At the outlet of each pump head, a loose ring carries a purge valve. We need the piece that clamps this ring at any chosen angle and leads the liquid on, both to the outlet tube and into the ring. Datum: z up from the check valve's top face, in mm.

- Check valve below: M6 × 0.75 thread, 7 deep, liquid coming up its middle.
- Ring: z 0 to 12, bore 6.1, outside 22. An O-ring lies in an 8.5 × 0.8 recess in each face. Its inner port is a 1 mm hole at z 6.5.
- On top: a coned 10-32 port for 1/16 inch tube.
- Pressure 200 bar, which pushes up with as much as 1.1 kN on the 8.5 seal circle.
- Salt buffers, 1 M sodium hydroxide.
- Tightened with an open spanner. 4,800 a year.

A hollow bolt does all three jobs. Its shank has a waist of 4.9 mm from z 2.5 to 7.5, so liquid runs right round it and finds the ring's port at any angle. A 0.8 mm cross hole feeds the waist. A 1 mm hole comes up from the tip, and a 0.8 mm one leads on to the tube port.

The waist is also the weakest section. Less the bore and cross hole, 16.5 mm² remain, so 1.1 kN gives about 69 MPa before tightening. That is roughly the yield of a strong plastic such as PPSU, but a quarter of that of grade 2 titanium, which also stands salt and caustic. I turn it from titanium bar.

The tip ends at z -6.3, short of the thread's floor, so the head does the clamping. The head is 15 mm across, enough to cover the O-ring recess, and 6.5 mm high, which holds the tube port's thread. Two milled flats, 13 mm apart, take the spanner.

CAD program (CadQuery, mm):

```python
"""Purge bolt."""

import math
import cadquery as cq

ORIFICE = 1
CHANNEL = 0.8
SMALL_PORT = dict(tap=4.83, pitch=0.794, d=4, depth=5.8, tap_depth=4.6)  # 10-32 UNF coned port for 1/16 inch tube
CONE, PILOT_D, PILOT_L = 40, 1.65, 0.8  # the cone closes the ferrule, and the pilot's end stops the tube
CONE_L = (SMALL_PORT["d"] - PILOT_D) / 2 / math.tan(math.radians(CONE / 2))
TUBE_STOP = SMALL_PORT["depth"] + CONE_L + PILOT_L
PURGE_H = 12
BOLT_D = 15
BOLT_TOP = 18.5


def turn(profile):
    """Revolves a profile of (radius, z) about Z."""
    return cq.Workplane("XZ").polyline(profile).close().revolve(360, (0, 0), (0, 1))


BOLT_TIP, BOLT_FLATS, BOLT_FLATS_Z = -6.3, 13, PURGE_H + 1.5
BOLT_PROFILE = [(0, BOLT_TIP), (2.5, BOLT_TIP), (3, BOLT_TIP + 0.5), (3, 2.5), (2.45, 2.5), (2.45, 7.5), (3, 7.5), (3, PURGE_H), (BOLT_D / 2, PURGE_H), (BOLT_D / 2, BOLT_TOP - 1), (BOLT_D / 2 - 1, BOLT_TOP), (0, BOLT_TOP)]

# (radius, depth below the top)
PORT_PROFILE = [
    (0, -1),
    (SMALL_PORT["tap"] / 2, -1),
    (SMALL_PORT["tap"] / 2, SMALL_PORT["tap_depth"]),
    (SMALL_PORT["d"] / 2, SMALL_PORT["tap_depth"]),
    (SMALL_PORT["d"] / 2, SMALL_PORT["depth"]),
    (PILOT_D / 2, SMALL_PORT["depth"] + CONE_L),
    (PILOT_D / 2, TUBE_STOP),
    (0, TUBE_STOP + 0.3 * PILOT_D),
]

# The orifice is drilled from the tip and ends in a drill point
ORIFICE_END = BOLT_TIP + round((5.5 - BOLT_TIP) + 0.05, 1)
ORIFICE_PROFILE = [(0, BOLT_TIP - 1), (ORIFICE / 2, BOLT_TIP - 1), (ORIFICE / 2, ORIFICE_END), (0, ORIFICE_END + 0.3 * ORIFICE)]

port = turn([(r, BOLT_TOP - depth) for r, depth in PORT_PROFILE])
channel = cq.Workplane("XY", origin=(0, 0, 4.5)).circle(CHANNEL / 2).extrude(BOLT_TOP - TUBE_STOP - 4.5)
orifice = turn(ORIFICE_PROFILE)
cross_hole = cq.Workplane("XZ", origin=(0, -0.05, 5)).circle(CHANNEL / 2).extrude(3.4)

flats = (
    cq.Workplane("XY", origin=(0, 0, BOLT_FLATS_Z))
    .pushPoints([(side * (BOLT_FLATS / 2 + 2), 0) for side in (-1, 1)])
    .rect(4, BOLT_D)
    .extrude(10)
)

result = (
    turn(BOLT_PROFILE)
    .cut(flats)
    .cut(port)
    .cut(channel)
    .cut(orifice)
    .cut(cross_hole)
)
```
